- Pivot pin of a hand-folded drone arm, which turns and also slides 0.6 mm on it. Positions are measured along the axis from the face of the hinge's fixed seat.
- Arm: 3 mm reamed plastic bore, from 0.2 to 5.1 mm; beyond it a round pocket, 8.5 mm across, open at 9 mm.
- In the pocket: a 0.2 mm shim and ten disc springs, 8 x 3.2 mm, 2.9 mm high when fitted. They push outward on this part with 22 to 27 N.
- Fixed end: a threaded M2 insert, 3 mm across, its face sunk 0.3 mm below the seat. An M2 screw with a 4 mm head comes from the open end.
- Worst load: a bending moment of 104 N·mm at the seat.
- Dust and dry air. 2,000,000 a year.

The pin must stay straight and smooth in a plastic bore, and must set the springs' height whatever the screw's torque. I turn it from 6061-T6 bar, flange and all, and anodise it against wear.

Its length of 9.2 mm does the setting: the end stops on the insert, so the flange leaves 2.9 mm for the springs while the arm rests at a stop, and its top stays 0.1 mm inside the pocket.

The outside is 2.96 mm, for 0.04 mm of play in the arm before coating. The 2.1 mm bore clears the M2 screw. That tube has a section modulus of π/32 x (2.96⁴ − 2.1⁴)/2.96 = 1.9 mm³, so 104 N·mm gives 55 MPa, about a fifth of the yield strength.

The flange is 8.16 mm across and 0.7 mm thick. It covers the springs and closes the pocket to about 0.2 mm all round. A 0.15 mm chamfer leads the other end into the bore.

The part in CadQuery (millimetres):

```python
"""Hinge sleeve. It goes into the barrel with the springs on it, and its end stops on the insert.
z = 0 is the flange's outer face, 8.9 mm out from the seat, and z runs inward, toward the insert."""

import cadquery as cq

SPRING_SEAT = 5.1
SLEEVE_D = 3
SLEEVE_BORE = 2.1
SLEEVE_PLAY = 0.04
SLEEVE_CHAMFER = 0.15
FLANGE_D = 8.2
FLANGE_T = 0.7
DISCS_FITTED = 2.9
WASHER = (6, 3, 0.2)
INSERT_SUNK = 0.3
FLANGE_TOP = SPRING_SEAT + WASHER[2] + DISCS_FITTED + FLANGE_T
SLEEVE_L = FLANGE_TOP + INSERT_SUNK

flange = cq.Workplane("XY").circle((FLANGE_D - SLEEVE_PLAY) / 2).extrude(FLANGE_T)

sleeve = (
    cq.Workplane("XY")
    .circle((SLEEVE_D - SLEEVE_PLAY) / 2)
    .extrude(SLEEVE_L)
    .faces(">Z")
    .edges()
    .chamfer(SLEEVE_CHAMFER)
    .union(flange)
    .faces("<Z")
    .workplane()
    .hole(SLEEVE_BORE)
)

result = sleeve
```
